Two places in a robot's wrist turn a drive through a right angle, each with a short shaft that carries a mitre gear at one end. Distances in mm from the point where the gears' axes cross:

- 16.5 to 36: mitre gear, bore 19.988, keyed, then a 0.5 shim.
- 36.5 to 50.5: ball bearing 20 x 47 x 14.
- 98 to 113: ball bearing 20 x 52 x 15.
- 113 to 122: loose spacer.
- 122 to 141: a belt pulley in one place. In the other, a reducer's input from 122 to 170. Both are bored 19.988 and keyed.
- Keys: 6 mm wide, 4 mm high (the flat form), 14 mm long; the hubs' keyways reach 11.8 from the axis.
- Nothing may come nearer the crossing point than 16.5.
- Peak torque 21 N m, tooth force 1.1 kN, belt pull 600 N, up to 2730 rpm.
- Greased and sealed room.
- Two per robot, so 2000 yearly.

One shaft serves both places, because pulley and reducer input ask for the same seat. It runs from 17 to 141 mm and is 20.011 mm across at both ends, a light press fit for bearings and hubs.

Between the bearings stands a 26 mm collar, 47.5 mm long. Gear and inner bearing go on from one end, outer bearing, spacer and hub from the other, and each side stops against it. Its 3 mm shoulders support the inner rings but stay clear of the outer ones.

The gear overhangs the inner bearing by 25 mm: 1.1 kN × 25 mm / 785 mm³ = 35 MPa. That is modest, so the bearings set the diameter. The steel is tempered 42CrMo4, turned in collets, then keyed. A k5 seat may vary by only 0.009 mm, which is finer than turning surely holds, so both seats are ground last. This is done between centres, so that they run true; the small centre holes in the end faces are not drawn. The hubs' press fit carries most of the torque, which lets the two keys stay at 14 mm.

CAD program (CadQuery, mm):

```python
"""Short bevel shaft."""

import cadquery as cq

LEAD = 0.5  # lead-in chamfer
BEARING_FIT = 0.011  # k5 seat of an inner ring
BEARINGS = {"6204": (20, 47, 14)}
KEYS = {"Key 20": (20, 6, 4, 14)}  # DIN 6885: shaft, width, height, length
KEY_DEPTH = 2.5
SHAFT_R = (20 + BEARING_FIT) / 2
COLLAR_R = 13
MITRE_FRONT = 17
MITRE_BACK = 36
MITRE_KEY = 27
SHIM = 0.5  # behind each mitre gear, picked to set its backlash
MITRE_SEAT = MITRE_BACK + SHIM
OUTER_BEARING = 98
PULLEY_AT = {"A6": 122}
PULLEY_WIDTH = 19

# Heights are from the point where the gears' axes cross.
end, collar = PULLEY_AT["A6"] + PULLEY_WIDTH, MITRE_SEAT + BEARINGS["6204"][2]

shaft = (
    cq.Workplane("XY", origin=(0, 0, MITRE_FRONT))
    .circle(SHAFT_R)
    .extrude(end - MITRE_FRONT)
    .faces("<Z or >Z")
    .edges()
    .chamfer(LEAD)
)
shoulders = cq.Workplane("XY", origin=(0, 0, collar)).circle(COLLAR_R).extrude(OUTER_BEARING - collar)

diameter, width, _, length = KEYS["Key 20"]
keyways = (
    cq.Workplane("YZ", origin=(diameter / 2 - KEY_DEPTH, 0, 0))
    .pushPoints([(0, MITRE_KEY), (0, PULLEY_AT["A6"] + 8)])
    .slot2D(length, width, 90)
    .extrude(KEY_DEPTH + 0.5)
)

result = shaft.union(shoulders).cut(keyways)
```
